Each robot needs a plate with its type, serial number, year, mass, payload and supply data, readable from a metre away for the life of the machine.

It goes on the side of the cast base, on a painted, flat area about 95 mm wide and 120 mm high. The base has four holes for 3 mm grooved drive studs, in a rectangle 72 mm wide and 56 mm high; the stud heads are 5.4 mm across. The plate carries no load, but coolant mist and grinding dust reach it, and people wipe it with gloves on. There must be no sharp corners. We make 300 robots a year, each with its own data.

Coolant mist rules out bare steel and paper labels, so the plate is aluminium 5052, which resists corrosion well. The blank is laser cut: at 300 a year, a stamping tool would not earn its cost.

It measures 80 × 64 mm. That puts the stud holes 4 mm from each edge, so the 5.4 mm heads lie wholly on the plate with 1.3 mm to spare, and it stays inside the flat area. Between the studs there is room for six lines of large text.

A thickness of 0.6 mm is enough, since the base backs it everywhere, and it lies close to the paint with little edge to catch a glove. The corners have a 2 mm radius. The holes are 3.4 mm, which lets the plate settle over four studs whose holes are drilled in a casting.

A blank plate would miss the main need, so six lines are engraved in it: type, serial number, year, mass, payload and supply. The capitals are 5 mm high. At a metre that is 17 minutes of arc, over three times what a good eye needs. They are 0.2 mm deep and filled with black epoxy paint, which lies below the face that gloves wipe. At 8 mm from line to line, the six take 45 mm of the 50.6 mm between the stud heads, and 0.4 mm of metal stays under the letters. The data in the model are a sample: each plate is engraved with its own robot's before it is fitted.

The model, in CadQuery:

```python
"""Rating plate."""

import cadquery as cq

CLEAR = {3: 3.4, 4: 4.5, 5: 5.5, 6: 6.6, 8: 9, 10: 11, 12: 13.5}

RATING_PLATE = (80, 64, 0.6)
RIVET = (3, 6)
DATA = ["TYPE 6-AXIS 1.6 m", "SERIAL NO 0001", "YEAR 2025", "MASS 220 kg", "PAYLOAD 20 kg", "SUPPLY 220 V 5 kW"]  # a sample; each plate gets its own robot's
LETTER, LETTER_DEPTH, LINE_PITCH = 5, 0.2, 8  # height of the capitals; they are filled with black epoxy paint


def letters(line, size):
    """Raised text, 1 mm high, that starts at the origin and stands on the x axis."""
    return cq.Compound.makeText(line, size, 1.0, font="Arial", halign="left", valign="bottom")


FONT_SIZE = 10 * LETTER / letters("H", 10.0).BoundingBox().ylen  # a font's size is more than the height of its capitals
BASELINE = (2384 / 2 - 1901) / 2048 * FONT_SIZE  # half the font's line spacing less its ascent


def line_width(line):
    """The width of a line with the space around its first and last letters."""
    return letters(line + "H", FONT_SIZE).BoundingBox().xmax - letters("H", FONT_SIZE).BoundingBox().xmax


def engrave(body, lines, top):
    """Centred lines of text, cut into the face at that height."""
    cutters = []
    for k, line in enumerate(lines):
        y = ((len(lines) - 1) / 2 - k) * LINE_PITCH + BASELINE
        place = cq.Vector(-line_width(line) / 2, y, top - LETTER_DEPTH - 1)
        for face in cq.Workplane(obj=letters(line, FONT_SIZE).translate(place)).faces(">Z").vals():
            # each smooth curve of a letter becomes a single wall
            cutters.append(cq.Solid.extrudeLinear(face.clean(), cq.Vector(0, 0, LETTER_DEPTH + 1)))
    # neighbouring letters may overlap, so each one is a tool of its own
    return cq.Workplane(obj=body.val().cut(*cutters).clean())


plate = (
    cq.Workplane("XY")
    .box(*RATING_PLATE, centered=(True, True, False))
    .edges("|Z")
    .fillet(2)
)
rivet_holes = (
    cq.Workplane("XY")
    .rarray(RATING_PLATE[0] - 8, RATING_PLATE[1] - 8, 2, 2)
    .circle(CLEAR[RIVET[0]] / 2)
    .extrude(RATING_PLATE[2])
)
plate = engrave(plate.cut(rivet_holes), DATA, RATING_PLATE[2])

result = plate
```
